- Job: second reduction wheel of a servo. It turns above the motor's fixed hood and carries a pinion on top.
- Heights are from the gearbox floor.
- On its own axis, fixed: a hood 6.6 mm across up to 2.6 mm, then a peg 3.9 mm across up to 4.9 mm.
- Driver: 10 teeth, module 0.3, 20°, shift +0.4, 9.0 mm away, teeth from 1.1 to 2.95 mm. Tooth play 0.024 mm, half from each gear.
- On the driver's axis, a wheel turns below 1.1 mm, a pinion 7.7 mm across from 3.0 mm up, and a wheel above 7.15 mm.
- Carried pinion: toothed spigot 3.64 mm across, from 4.95 to 6.8 mm.
- Walls: 7.9 mm from its axis.
- Load: 27 N at the teeth, 0.18 N m, 480 rpm, greased.
- 50,000 a year.

The teeth must run low, beside the hood, while the pinion sits above the peg. That makes the wheel a hat: a toothed rim 1.2 mm thick, a drum, and a web on top.

The drum is squeezed between two neighbours. Inside, 7.6 mm clears the hood by 0.5 mm all round. Outside, 9.6 mm leaves 0.35 mm to the 7.7 mm pinion. The wall between is 1.0 mm.

At 5.35 mm high, the hat keeps 0.35 mm from the wheel above. The rim has 50 teeth with a shift of −0.4.

The web is 1.85 mm thick, to give the pinion's spigot a long grip in a plain 3.6 mm bore.

Brass turns cleanly in such a thin shape. The outside and bore are turned from bar, the hollow in a second chucking, and the rim is hobbed last.

The part in CadQuery (millimetres):

```python
"""Second wheel. The origin is on the underside of the rim, 1.45 mm above the gearbox floor."""

from math import acos, cos, pi, radians, sin, tan
import cadquery as cq


class Teeth:
    def __init__(self, module, count, shift, pressure_angle):
        self.module = module
        self.count = count
        self.shift = shift
        self.pressure_angle = pressure_angle


lead_in = 0.3
second_wheel_teeth = Teeth(0.3, 50, -0.4, 20)
backlash = 0.012  # comes off each tooth
end_float = 0.05
face_gap = 0.35  # between wheels that pass over each other; their axial play takes 0.2 of it at most
broken = 0.1
bush_proud = 0.15
first_face = 0.9
second_face, second_bore = 1.2, 3.6
drum_d, drum_room_d, drum_web = 9.6, 7.6, 1.85  # gear 2 is a hat over the motor's hood
third_pinion_l = 4.15
first_z = bush_proud + end_float  # undersides, from the gearbox floor
second_z = first_z + first_face + face_gap
third_z = second_z + second_face + face_gap
third_wheel_z = third_z + third_pinion_l
drum_h = third_wheel_z - face_gap - second_z


def turned(profile):
    """Revolves a closed profile of (radius, height) points about Z."""
    return cq.Workplane("XZ").polyline(profile).close().revolve(360, (0, 0), (0, 1))


def polar(r, angle):
    return r * cos(angle), r * sin(angle)


def tip_d(teeth):
    return teeth.module * (teeth.count + 2 + 2 * teeth.shift)


def root_d(teeth):
    return teeth.module * (teeth.count - 2.5 + 2 * teeth.shift)


def half_tooth(teeth, r):
    """Half the angle that an involute tooth fills at the radius r."""
    pressure = radians(teeth.pressure_angle)
    roll = acos(min(teeth.module * teeth.count / 2 * cos(pressure) / r, 1))
    thickness = pi / 2 + 2 * teeth.shift * tan(pressure) - backlash / teeth.module
    return thickness / teeth.count + tan(pressure) - pressure - tan(roll) + roll


def tooth_gaps(teeth, z_from, z_to):
    """The gaps of an involute gear, as a ring to cut away; one tooth points along +X."""
    root, out = root_d(teeth) / 2, tip_d(teeth) / 2 + 0.05 * teeth.module
    start = max(root, teeth.module * teeth.count / 2 * cos(radians(teeth.pressure_angle)))
    middle = (start + out) / 2

    def flank(k, r, side):
        return polar(r, 2 * pi * k / teeth.count + side * half_tooth(teeth, r))

    gaps = cq.Workplane("XY", origin=(0, 0, z_from)).circle(out + 1).moveTo(*flank(0, root, -1))
    for k in range(teeth.count):
        if start > root:
            gaps = gaps.lineTo(*flank(k, start, -1))
        gaps = (
            gaps.threePointArc(flank(k, middle, -1), flank(k, out, -1))
            .lineTo(*flank(k, out, 1))
            .threePointArc(flank(k, middle, 1), flank(k, start, 1))
        )
        if start > root:
            gaps = gaps.lineTo(*flank(k, root, 1))
        if k < teeth.count - 1:
            gaps = gaps.lineTo(*flank(k + 1, root, -1))
    return gaps.close().extrude(z_to - z_from)


out, room, drum, r, c = tip_d(second_wheel_teeth) / 2, drum_room_d / 2, drum_d / 2, second_bore / 2, broken
wheel = turned([
    (room, 0), (out - c, 0), (out, c), (out, second_face - c), (out - c, second_face), (drum, second_face), (drum, drum_h - 3 * c),
    (drum - 3 * c, drum_h), (r + lead_in, drum_h), (r, drum_h - lead_in), (r, drum_h - drum_web), (room, drum_h - drum_web),
])
wheel = wheel.cut(tooth_gaps(second_wheel_teeth, 0, second_face))

result = wheel
```
